Four of these close the back of each patch panel, over live solder joints, and clamp a circuit board. In mm from the cover's middle, on the board's rear face.
- Covers sit side by side at 108.5 pitch; 43.5 of height is free.
- Two rows of wire blocks come through: 93.5 long, from 11.55 to 18.55 either side of the middle line, 15 high.
- Solder tails stand 1.3 up, from 4.9 to 7.4 to one side of the middle line, and some lie beside the screws and under the cover's ends.
- Screws at x ±49.7: either M3 x 8, reaching 3 below the 1.6 board, or 2.9 x 13 thread-forming with a 2.3 point, needing 5.8 of full thread there. Heads are 5.6 across.
- Cables are tied down here with 2.5 mm ties.
- A flat for a 90.5 x 20.8 label.
- Plastics V-0; moulds open straight only; 200,000 a year.

Tie loops are the awkward feature, since a straight-opening mould cannot normally form a hole across its travel. I put a window through the cover under each loop, and the core reaches up through it. The passage is 3.2 x 1.8 mm, enough for a 2.5 mm tie, under a 1.6 mm roof.

PC-ABS V0 with 1.6 mm walls suits a thin cover that is screwed down. It is 108.2 x 41.6 mm, with a deck at 6 mm and a raised middle at 8 mm for the label. Two long windows clear the wire blocks by about 0.2 mm or more all round.

Each screw sits in a 6.4 mm well with its seat 3.2 mm above the board. The M3 screw then reaches 3.2 mm past the board, and the thread-forming one has 5.9 mm of full thread there. A round foot under the seat presses on the board. The end walls are cut 2 mm high over the solder tails.

The part in CadQuery (millimetres):

```python
"""Rear cover."""

import math

import cadquery as cq

WALL, DRAFT, INSIDE_R = 1.6, 0.5, 0.6  # of the mouldings
STEP = 0.2  # where two parts of a mould meet
MODULE = 108.5  # pitch of the four rear covers
SCREW_X = 49.7  # from the middle of a cover
SCREW_HOLE = 3.4
BLOCK_PITCH = 31.2
COVER_L, COVER_W, COVER_R, PLATFORM_W = MODULE - 0.3, 41.6, 0.6, 22.2
DECK_H, PLATFORM_H = 6, 8
WINDOW_L, WINDOW_W, WINDOW_Y = 3 * BLOCK_PITCH + 0.7, 7.6, 15.1
WELL_D, WELL_WALL, SEAT_H = 6.4, 1.2, 3.2
FOOT_D, TAIL_ROOM_W, TAIL_ROOM_H = 7.6, 17.6, 2
LOOP_L, LOOP_W, LOOP_H, LOOP_R, LOOP_X, LOOP_Y = 7.6, 3.4, 3.4, 2.5, 50.2, 6.3
TIE_W, TIE_H = 3.2, 1.8  # passage for a 2.5 mm cable tie


def drafted(width, y0, y1, z0, z1, radius=0):
    """A block that has these sizes at z0 and narrows toward z1; the radius rounds all edges but those at z0."""
    block = (
        cq.Workplane("XY", origin=(0, (y0 + y1) / 2, z0))
        .rect(width, y1 - y0)
        .extrude(z1 - z0, taper=DRAFT)
    )
    if radius:
        block = block.edges("not <Z").fillet(radius)
    return block


def tapered(diameter, z0, z1):
    """A pin that has this diameter at z0 and narrows toward z1."""
    height = abs(z1 - z0)
    end_radius = diameter / 2 - height * math.tan(math.radians(DRAFT))
    pin = cq.Solid.makeCone(
        diameter / 2, end_radius, height, cq.Vector(0, 0, z0), cq.Vector(0, 0, z1 - z0)
    )
    return cq.Workplane(obj=pin)


def tie_room():
    """The passage under a loop, and the window that it is moulded through."""
    return drafted(TIE_W, -(LOOP_W + STEP) / 2, (LOOP_W + STEP) / 2, PLATFORM_H - WALL, PLATFORM_H + TIE_H)


inside = PLATFORM_W / 2 - WALL

# the wall of a screw's well, joined to the end wall, and its foot on the board
well_r = WELL_D / 2 + WELL_WALL
well_end = WELL_D / 2 + WELL_WALL / 2
boss = (
    cq.Workplane(cq.Plane((0, 0, PLATFORM_H - WALL), (1, 0, 0), (0, 0, -1)))
    .moveTo(0, -well_r)
    .lineTo(well_end, -well_r)
    .lineTo(well_end, well_r)
    .lineTo(0, well_r)
    .threePointArc((-well_r, 0), (0, -well_r))
    .close()
    .extrude(PLATFORM_H - SEAT_H, taper=DRAFT)
    .union(tapered(FOOT_D, SEAT_H - WALL, 0))
)

loop = (
    drafted(LOOP_L, -LOOP_W / 2, LOOP_W / 2, PLATFORM_H, PLATFORM_H + LOOP_H)
    .faces(">Z")
    .edges("<X")
    .fillet(LOOP_R)
)

cover = (
    drafted(COVER_L, -COVER_W / 2, COVER_W / 2, 0, DECK_H)
    .faces(">Z")
    .edges("|X")
    .fillet(COVER_R)
    .union(drafted(COVER_L, -PLATFORM_W / 2, PLATFORM_W / 2, 0, PLATFORM_H))
    .cut(drafted(COVER_L - 2 * WALL, -inside, inside, 0, PLATFORM_H - WALL, INSIDE_R))
)
for y in (-WINDOW_Y, WINDOW_Y):
    cover = cover.cut(
        drafted(COVER_L - 2 * WALL, y - WINDOW_W / 2, y + WINDOW_W / 2, 0, DECK_H - WALL)
    ).cut(drafted(WINDOW_L, y - WINDOW_W / 2, y + WINDOW_W / 2, 0, DECK_H))
cover = cover.cut(cq.Workplane("XY").box(COVER_L, TAIL_ROOM_W, 2 * TAIL_ROOM_H))  # clears the soldered tails

for angle in (0, 180):
    cover = cover.union(boss.translate((SCREW_X, 0, 0)).rotate((0, 0, 0), (0, 0, 1), angle))
    for y in (-LOOP_Y, LOOP_Y):
        cover = cover.union(loop.translate((LOOP_X, y, 0)).rotate((0, 0, 0), (0, 0, 1), angle))

for x in (-LOOP_X, LOOP_X):
    for y in (-LOOP_Y, LOOP_Y):
        cover = cover.cut(tie_room().translate((x, y, 0)))

for x in (-SCREW_X, SCREW_X):
    cover = cover.cut(tapered(WELL_D, PLATFORM_H, SEAT_H).translate((x, 0, 0)))
    cover = cover.cut(tapered(SCREW_HOLE, 0, SEAT_H).translate((x, 0, 0)))

result = cover
```
